The left solar panel of a toy rover folds over the deck and carries a second, smaller panel beneath it. Datum: middle of the hinge axis, panel shut; x toward the toy's middle, y forward, z up, in mm.

- Hinge posts: slightly springy, faces at y ±40.1, with 2.4 mm eyes and a ramp down into each.
- Opens 180° onto a ledge 1.8 below the axis. Shut, it lies on a rest 1.63 below, at x 25 to 26.
- The toy's centre line is at x 36.6, with a matching panel beyond.
- Second panel: 28.2 wide, 3.5 g, pivot at x 18.5, y −37.5, z −3.5. Its 2 mm pins stand on spring arms and reach 1.4 past its sides. It must come out unbroken if forced.
- That panel's free end, at y 37.5, has a notch 4.8 wide at its base, to be centred when stowed.
- It must stay where it is left. 100,000 a year.

With springy posts the hinge can be moulded on: a 2.2 mm pin at each end, reaching y ±41.2, slides down the ramps and clicks into the eyes. Around each pin a 4.2 mm hub is moulded 0.2 mm into the post's face. That pressure is the brake. Wing and tip ask about 8.5 g × 18 mm = 1.5 N mm of it.

The panel is ABS, injection moulded, 35 mm from axis to free edge and 79.6 mm long. Its round-edged border is 3.2 mm thick, and the field is sunk 0.9 mm on both faces, leaving 1.4 mm. Both long edges are set back at mid length.

Two lugs, 1.6 mm thick with 2.2 mm holes, hang at the rear end, 0.2 mm outside the second panel. A ramp in each leads the sprung pin in, and lets it out again when a child forces the panel. At the front a 4 mm wide lug enters the notch and keeps the stowed panel central.

The part in FreeCAD (millimetres):

```python
"""Left wing."""

import FreeCAD as App
import Part
from FreeCAD import Vector
from math import radians, tan

wall = 1.6
draft = 0.6
gap = 0.2  # beside a moving piece, and on the diameter of a hinge pin
long_reach = 1.2
soft_preload = 0.2
deck_y = 43
band_z = 54.5
post_t = 3
panel_t, border_w, field_depth = 3.2, 2.4, 0.9
wing_z = 65.6
wing_w = 35
wing_y = deck_y - post_t - gap
wing_eye = 2.4
wing_pin, wing_pin_y = wing_eye - gap, wing_y + gap + long_reach
wing_hub = 4.2
tip_x = -18.5
tip_y = -37.5
tip_z = -3.5
tip_w = 28.2
tip_length = 75
tip_pin = 2
tip_catch = 0.6
lug_r = 2.1
SIDES = (1, -1)


def outline(points, z):
    """A closed polygon at height z."""
    return Part.makePolygon([Vector(x, y, z) for x, y in [*points, points[0]]])


def inset(points, amount):
    """Moves the sides of a counterclockwise polygon inward, and keeps its corners sharp."""
    corners = [Vector(x, y, 0) for x, y in points]
    up = Vector(0, 0, 1)
    moved = []
    for i, corner in enumerate(corners):
        before = (corner - corners[i - 1]).normalize()
        after = (corners[(i + 1) % len(corners)] - corner).normalize()
        p = corner + up.cross(before + after) * (amount / (1 + before.dot(after)))
        moved.append((p.x, p.y))
    return moved


def rect(u, v, radius, z):
    """A rectangle with round corners at height z."""
    centres = [
        (u[1] - radius, v[0] + radius, 270),
        (u[1] - radius, v[1] - radius, 0),
        (u[0] + radius, v[1] - radius, 90),
        (u[0] + radius, v[0] + radius, 180),
    ]
    arcs = [Part.makeCircle(radius, Vector(x, y, z), Vector(0, 0, 1), a, a + 90) for x, y, a in centres]
    edges = []
    for i, arc in enumerate(arcs):
        edges += [Part.makeLine(arcs[i - 1].Vertexes[-1].Point, arc.Vertexes[0].Point), arc]
    return Part.Wire(edges)


def lean(depth, angle=draft):
    """How far a drafted wall leans over that depth."""
    return depth * tan(radians(angle))


def pad(points, start, end, taper):
    """A prism from start to end along z, whose sides lean in toward the end."""
    far = inset(points, lean(abs(end - start), taper))
    return Part.makeLoft([outline(points, start), outline(far, end)], True, True)


def stub_pin(d, start, end):
    """A round pin or boss along y with a lead-in."""
    back = 0.3 if end > start else -0.3
    profile = [(0, start), (d / 2, start), (d / 2, end - back), (d / 2 - 0.3, end), (0, end), (0, start)]
    face = Part.Face(Part.makePolygon([Vector(0, y, r) for r, y in profile]))
    return face.revolve(Vector(0, 0, 0), Vector(0, 1, 0), 360)


def panel(points, thickness, edge_r):
    """A solar panel: a round-edged border about a field that is sunk on both faces."""
    part = Part.Face(outline(points, -thickness / 2)).extrude(Vector(0, 0, thickness))
    part = part.makeFillet(edge_r, [e for e in part.Edges if abs(e.CenterOfMass.z) > thickness / 4])
    sunk = inset(points, border_w)
    for s in SIDES:
        part = part.cut(pad(sunk, s * (thickness / 2 - field_depth), s * thickness, -20))
    return part


def make_right_wing():
    edge = panel_t / 2
    outer = [(-2.6, 10.5), (edge, 14), (edge, wing_y)]
    inner = [(-wing_w, wing_y), (-wing_w, 14), (3.2 - wing_w, 11)]
    bump = [
        (tip_x - 4.5, wing_y - border_w + 0.8),
        (tip_x - 2, wing_y - border_w - 2.6),
        (tip_x + 2, wing_y - border_w - 2.6),
        (tip_x + 4.5, wing_y - border_w + 0.8),
    ]
    rear = [(x, -y) for x, y in reversed(outer + inner)]
    pieces = []
    pin_hole = Part.makeCylinder((tip_pin + gap) / 2, wing_w, Vector(-wing_w, tip_y, tip_z), Vector(1, 0, 0))
    for s in SIDES:
        pieces.append(pad(bump, 0, s * edge, 15))
        pieces.append(stub_pin(wing_hub, s * (wing_y - 0.4), s * (deck_y - post_t + lean(wing_z - band_z) + soft_preload)))
        pin = Part.makeCylinder(wing_pin / 2, wing_pin_y - wing_y, Vector(0, s * wing_y, 0), Vector(0, s, 0))
        pieces.append(pin.makeFillet(0.15, [e for e in pin.Edges if abs(e.CenterOfMass.y - s * wing_pin_y) < 0.01]))

        # Lugs that carry the tip. A ramp leads its pin in, and lets it out again if the tip is forced beyond its stop
        face = tip_x + s * (tip_w / 2 + gap)
        left = Vector(face, tip_y - lug_r, tip_z)
        right = Vector(face, tip_y + lug_r, tip_z)
        round_end = Part.Arc(left, Vector(face, tip_y, tip_z - lug_r), right).toShape()
        root = Part.makePolygon([
            right,
            Vector(face, tip_y + lug_r + 0.1, tip_z + 3),
            Vector(face, tip_y - lug_r - 0.1, tip_z + 3),
            left,
        ])
        lug = Part.Face(Part.Wire([round_end, *root.Edges])).extrude(Vector(s * wall, 0, 0))
        ramp = [(0, 0), (long_reach - tip_catch, 0), (long_reach - tip_catch, -tip_pin / 2), (long_reach - 0.3, -lug_r), (0, -lug_r), (0, 0)]
        ramp = Part.makePolygon([Vector(face + s * x, tip_y - tip_pin / 2, tip_z + z) for x, z in ramp])
        pieces.append(lug.cut(pin_hole).cut(Part.Face(ramp).extrude(Vector(0, tip_pin, 0))))

    # Lug that enters the notch in the tip's free end, and centres it
    start, end = -0.5, tip_z - 0.8
    sections = []
    for z in (start, end):
        d = lean(start - z, 3)
        u = (tip_x - 2 + d, tip_x + 2 - d)
        v = (tip_y + tip_length - 2.2 + d, tip_y + tip_length + 0.3 - d)
        sections.append(rect(u, v, 0.5 - d, z))
    pieces.append(Part.makeLoft(sections, True, True))

    return panel(outer + inner + rear, panel_t, 1.25).multiFuse(pieces).removeSplitter()


wing = make_right_wing().mirror(Vector(0, 0, 0), Vector(1, 0, 0))

result = wing
Part.show(result)
```
